This part guides ten conical tubes in a slanted rack. Each tube passes through two of them, 31 mm apart, so their openings must line up.

Datum is the middle of the rear edge, x down the slope and y sideways. Tube axes are square to the part. Six 16.9 mm bodies sit at x = 15, y = ±12, ±36 and ±60. Four 29.3 mm bodies sit at x = 54, y = ±18.75 and ±56.25. Openings must be 17.2 to 17.5 mm and 30.2 to 31 mm.

It spans between two walls of 2 mm 5052 aluminium, with inner faces at y = ±78. Their outer faces must stay unmarked, and joints can be reached only from front and rear. There is room to x = 77, and 10 mm on the entry side. A hand may press 100 N at the centre. It gets boiled and autoclaved, and mustn't trap liquid. Yearly need: 4,000.

The walls can't be pierced, so the plate needs its own faces to weld to them. I bend up an 8 mm flange at each end, in 5052-H32 to match the walls. The width over the flanges is 155.7 mm, and the bend is 85 degrees. That leaves a seam of 0.15 mm at the edge and 0.5 mm at the bend. Rinses run through it, but capillary action holds some water in so narrow a gap. So it misses the need to trap no liquid unless the rack is dried warm after each wash. Between the welds both edges of the seam are open, so that water can evaporate.

Holes are 17.4 and 30.5 mm, with a 0.5 mm chamfer on the entry side. The outer large holes end at y = 71.5 and the bend starts at 73.5, so bending would distort finished holes. The laser cuts pilots, the brake bends the ends, and the mill then sizes all ten in one set-up, which keeps two plates in line.

At 2 mm thick, 100 N at the centre gives 160 MPa beside the middle holes if the ends only rest, which is the alloy's minimum yield. Welded ends lower that, but it needs a test.

The model, in CadQuery:

```python
"""Hole plate. A shallow channel with ten holes. Two such plates, in line, guide each tube."""

from math import cos, radians, sin
import cadquery as cq

SHEET = 2
LENGTH = 160
GAP = 0.15  # open seam at each flange's edge; the two take up the brake's 0.3 on the span
SPAN = LENGTH - 2 * (SHEET + GAP)
WIDTH = 76
FLANGE = 8
BEND_R = SHEET
BEND_ANGLE = 85  # the seam flares to 0.5 at the bend: no faces lap, so baths and rinses run through
LEG = (FLANGE - SHEET - BEND_R * (1 - cos(radians(BEND_ANGLE)))) / sin(radians(BEND_ANGLE))  # the flange's flat
WEB = SPAN - 2 * ((BEND_R + SHEET) * sin(radians(BEND_ANGLE)) + LEG * cos(radians(BEND_ANGLE)))  # the flat between the bends
SMALL_D, SMALL_PITCH, SMALL_COUNT, SMALL_ROW = 17.4, 24, 6, 15  # standard 15 mL tube hole, 17.2 to 17.5
LARGE_D, LARGE_PITCH, LARGE_COUNT, LARGE_ROW = 30.5, 37.5, 4, 54  # standard 50 mL tube hole, 30.2 to 31
LEAD_IN = 0.5
SMALL_HOLES = [(SMALL_ROW, (i - (SMALL_COUNT - 1) / 2) * SMALL_PITCH) for i in range(SMALL_COUNT)]
LARGE_HOLES = [(LARGE_ROW, (i - (LARGE_COUNT - 1) / 2) * LARGE_PITCH) for i in range(LARGE_COUNT)]


def make_floor_plate():
    """The channel before its holes, with both ends turned up. Left plain, it is also the rack's floor."""
    run, rise = sin(radians(BEND_ANGLE)), 1 - cos(radians(BEND_ANGLE))
    return (
        cq.Workplane("YZ")
        .hLineTo(WEB / 2)
        .tangentArcPoint(((BEND_R + SHEET) * run, (BEND_R + SHEET) * rise), relative=True)
        .polarLine(LEG, BEND_ANGLE)
        .polarLine(SHEET, BEND_ANGLE + 90)
        .polarLine(LEG, BEND_ANGLE + 180)
        .tangentArcPoint((-BEND_R * run, -BEND_R * rise), relative=True)
        .hLineTo(0)
        .close()
        .extrude(WIDTH)
        .mirror("XZ", union=True)
    )


plate = make_floor_plate()
top = cq.Workplane("XY", origin=(0, 0, SHEET))
for d, holes in ((SMALL_D, SMALL_HOLES), (LARGE_D, LARGE_HOLES)):
    plate = plate.copyWorkplane(top).pushPoints(holes).cskHole(d, d + 2 * LEAD_IN, 90)

result = plate
```
